The connector box behind a robot arm's foot is a folded tray of 2 mm sheet, 560 mm wide and 185 mm high, whose rear is still open; this part closes it. Measured from the box's underside and middle, four M8 cap screws inside fix the box to the arm, 75 mm to each side and 46 and 126 mm up, and an earth screw sits 76 mm to one side at 86 mm. A fitter must reach all five from behind with the box in place, and then shut it against dust with a flat cover up to 230 by 160 mm. The part carries no load but the cover; 40 are needed a year.

Access decides the shape. The screw heads are 13 mm across, so together they span 163 by 93 mm. An opening of 190 by 112 mm, centred 86 mm up, leaves 13.5 mm beside them and 9.5 mm above and below for a key.

The rest is a flat sheet of 560 by 185 mm that covers the tray's edges and is welded to them. I keep to the tray's 2 mm cold-rolled steel, so that both heat alike at the seam. Laser cutting gives the outline, the opening with its 5 mm corners and the holes in one go.

A thread in 2 mm sheet wouldn't last for a cover that is taken off at each service. Four 5.4 mm holes take M4 clinch nuts instead, 105 mm to each side and 50 mm above and below the opening's middle. That leaves over 7 mm of sheet between each hole and the opening.

The model, in OpenSCAD:

```openscad
// Plug back. Welded in, as the box is too deep for a fourth fold; the screws that fix the box to the arm are reached through its opening.

$fn = 96;

CLINCH_HOLE = 5.4;
NECK_HEIGHT = 90;
PLUG_BOX = [160, 560, 185, 2];  // deep, wide, high, sheet

HATCH = [190, 112];
HATCH_BOLTS = [for (y = [-105, 105], z = [-50, 50]) [y, NECK_HEIGHT - 4 + z]];

wide = PLUG_BOX[1];
high = PLUG_BOX[2];
thick = PLUG_BOX[3];

module panel(size, radius) {
    offset(r = radius) offset(delta = -radius) square(size, center = true);
}

translate([0, 0, -thick])
    linear_extrude(thick)
        difference() {
            translate([-wide / 2, 0]) square([wide, high]);
            translate([0, NECK_HEIGHT - 4]) panel(HATCH, 5);
            for (at = HATCH_BOLTS) translate(at) circle(d = CLINCH_HOLE);
        }
```
